A drone's tail stands on an upright carbon strut, 14 mm in diameter, which needs a streamlined cover. From the ground on the strut's axis: a rubber foot takes up the first 10 mm, and the fuselage's belly is at about 275 mm, rising gently aft. The tail cone begins 27 mm behind the strut and is pulled off straight aft for transport, so the cover may reach under it but must not catch it. The strut itself carries the landing loads. The cover sees air at 75 km/h, wet grass and the occasional knock, and helps to keep objects out of the pusher propeller behind it. We build 240 aircraft a year, with one each.

The strut sets the thickness and the belly sets the length. At the foot the section is 38 mm long and 16 mm thick, which leaves about 0.9 mm on each side of a 14.2 mm bore. The strut sits at 30% of the chord, where the section is thickest. Toward the belly the chord grows to about 160 mm, to fill more of the space ahead of the propeller and give a long glued edge.

I sinter it from PA12 with a 1.1 mm wall, then fill and paint it. The inside is open at the top, so loose powder gets out. The lowest 15 mm stays solid round the strut, for glue and for knocks.

Behind the joint the top is cut to the fuselage's outline at the joint plus 0.5 mm, and runs straight aft. The cone only gets smaller from there, so it slides off without touching. A 1.1 mm wall closes the fin under that cut. Ahead of it, the top follows the belly with 0.13 mm for glue.

The model, in build123d:

```python
"""Ventral fin. Fairs the tail strut and guards the pusher."""

import math
from bisect import bisect
from collections import namedtuple
from functools import cache
from itertools import accumulate
from build123d import *

BOND = 0.13  # glue line under a formed skin
PLAY = 0.2  # of tabs in slots and tubes in holes
GAP = 0.5  # round hatches and at field joints
HULL = [
    (-815, 34, 288, 356, 322, 2, 2),
    (-765, 62, 271, 383, 322, 2.1, 2.1),
    (-690, 88, 258, 415, 326, 2.1, 2.2),
    (-560, 110, 245, 461, 336, 2.2, 2.3),
    (-430, 121, 240, 488, 350, 2.3, 2.4),
    (-320, 125, 240, 497, 360, 2.5, 2.5),
    (-200, 127, 242, 497, 366, 2.6, 2.5),
    (0, 128, 248, 486, 370, 2.6, 2.5),
    (150, 124, 256, 470, 370, 2.6, 2.5),
    (300, 108, 263, 452, 368, 2.5, 2.4),
    (460, 85, 269, 434, 362, 2.4, 2.3),
    (625, 65, 276, 414, 350, 2.3, 2.2),
    (810, 49, 285, 386, 335, 2.1, 2.1),
    (1000, 32, 288, 352, 320, 2, 2),
]
TAIL_JOINT = 625
KEEL_DRAFT = 2  # the halves meet in a shallow ridge
PRINT_WALL = 1.1
LONGERON_Z = 344
Panel = namedtuple("Panel", "root tip lead trail rake thick camber")
WING = Panel(130, 1957, (0, 0.056), (450, -0.061), (1680, 208, 4), 0.115, 0.04)
FIN_Y, FIN_FOOT, STRUT = 598, 10, (14, 1)


def rod(diameter, a, b):
    a, b = Vector(a), Vector(b)
    return Solid.make_cylinder(diameter / 2, (b - a).length, Plane(a, z_dir=b - a))


def spline(points):
    return Edge.make_spline(points, parameters=list(range(len(points))))


def closed(curve, *points):
    """A wire of the curve and straight lines from its end, through the points, back to its start."""
    path = [curve @ 1, *map(Vector, points), curve @ 0]
    return Wire([curve, *(Edge.make_line(a, b) for a, b in zip(path, path[1:]))])


def smooth(rows, at):
    """The values between rows, on curves that pass through them and never overshoot."""
    k = min(max(bisect([r[0] for r in rows], at) - 1, 0), len(rows) - 2)
    rate = lambda i, c: (rows[i + 1][c] - rows[i][c]) / (rows[i + 1][0] - rows[i][0])

    def slope(i, c):
        if i in (0, len(rows) - 1):
            end, inner = (0, 1) if i == 0 else (i - 1, i - 2)
            return rate(end, c) + (rate(end, c) - rate(inner, c)) * 0.4
        p, q = rate(i - 1, c), rate(i, c)
        return 2 * p * q / (p + q) if p * q > 0 else 0

    h = rows[k + 1][0] - rows[k][0]
    t = (at - rows[k][0]) / h
    return [(1 + 2 * t) * (1 - t) ** 2 * rows[k][c] + t * (1 - t) ** 2 * h * slope(k, c) + t * t * (3 - 2 * t) * rows[k + 1][c] + t * t * (t - 1) * h * slope(k + 1, c) for c in range(1, len(rows[0]))]


def stations(start, end, count, swing):
    """Places between start and end at even steps along the curve swing()."""
    fine = [start + (end - start) * k / 400 for k in range(401)]
    run = [0, *accumulate(math.hypot(b - a, swing(b) - swing(a)) for a, b in zip(fine, fine[1:]))]
    spots = [(bisect(run, s := run[-1] * k / count) - 1, s) for k in range(1, count)]
    return [start, *(fine[i] + (fine[i + 1] - fine[i]) * (s - run[i]) / (run[i + 1] - run[i]) for i, s in spots), end]


def hull_point(y, turn):
    """The skin at y, turn degrees round from the spine."""
    half, belly, spine, mid, above, below = smooth(HULL, y)
    s, c = math.sin(math.radians(turn)), math.cos(math.radians(turn))
    high, power = (spine - mid, above) if c > 0 else (belly - mid, below)
    r = (abs(s) ** power + abs(c) ** power) ** (-1 / power)
    lean = math.tan(math.radians(KEEL_DRAFT)) * half * abs(s) * c * c * math.copysign(1, c)
    return Vector(half * r * s, y, mid + high * r * abs(c) - lean)


def hull_normal(y, turn):
    a, b = max(turn - 0.5, 0), min(turn + 0.5, 180)
    return (hull_point(y, b) - hull_point(y, a)).cross(hull_point(y + 1, turn) - hull_point(y - 1, turn)).normalized()


def hull_side(y, inset=0.0, count=20):
    """The left half of the section at y, from spine to belly, inset square to the skin."""
    points = []
    for k in range(count + 1):
        turn = 180 * k / count
        p, n = hull_point(y, turn), hull_normal(y, turn)
        flat = Vector(n.X if 0 < k < count else 0, 0, n.Z)
        points.append(p - flat * (inset / flat.length**2))
    return points


def hull_outline(y, inset):
    left = hull_side(y, inset)
    return Wire([spline(left), spline([Vector(-p.X, p.Y, p.Z) for p in left[::-1]])])


def hull_stations(start, end):
    return stations(start, end, max(round((end - start) / 35), 8), lambda y: 2 * smooth(HULL, y)[0])


@cache
def hull(start, end, inset=0.0):
    """The solid fuselage between two stations."""
    return Solid.make_loft([hull_outline(y, inset) for y in hull_stations(start, end)])


def foil(panel, u, side):
    """Height of the upper (1) or lower (-1) side over the chord, at u along it; both as parts of the chord."""
    thick = 5 * panel.thick * (0.2969 * math.sqrt(u) - 0.126 * u - 0.3516 * u**2 + 0.2843 * u**3 - 0.1036 * u**4)
    return 4 * panel.camber * u * (1 - u) * (1.2 - u / 2) + side * thick


def foil_outline(upper, lower):
    return closed(spline(upper[::-1] + lower[1:]))


FIN = [(FIN_FOOT, 38, 16.5), (100, 70, 17.5), (200, 112, 19), (292, 166, 21)]  # height, chord, thickness
STRUT_TOP = LONGERON_Z - 2


def fin_body(wall):
    def section(z, chord, thick):
        shape, end = WING._replace(thick=(thick - 1) / chord, camber=0), 0.86 if wall else 1
        half = [(-0.3 * chord + 1.3 * wall * (1 - u) ** 8 + u * chord, chord * foil(shape, u, 1) + 0.5 * math.sqrt(u) - wall * min(8 * math.sqrt(u), 1)) for u in (end * (k / 12) ** 2 for k in range(13))]
        return foil_outline(*([Vector(s * x, y, z) for y, x in half] for s in (1, -1)))

    return Solid.make_loft([section(z + (15 if wall and z == FIN_FOOT else wall), *size) for z, *size in FIN])


cone_way = lambda clear: Solid.extrude(Face(hull_outline(TAIL_JOINT, -clear)).translate((0, -FIN_Y - 4 * clear, 0)), (0, 120, 0))
with BuildPart() as part:
    add(fin_body(0))
    add([fin_body(PRINT_WALL) - cone_way(GAP + PRINT_WALL), cone_way(GAP)], mode=Mode.SUBTRACT)
    add(rod(STRUT[0] + PLAY, (0, 0, 0), (0, 0, STRUT_TOP)), mode=Mode.SUBTRACT)
    add(hull(500, 760, -BOND).translate((0, -FIN_Y, 0)), mode=Mode.SUBTRACT)

result = part.part
```
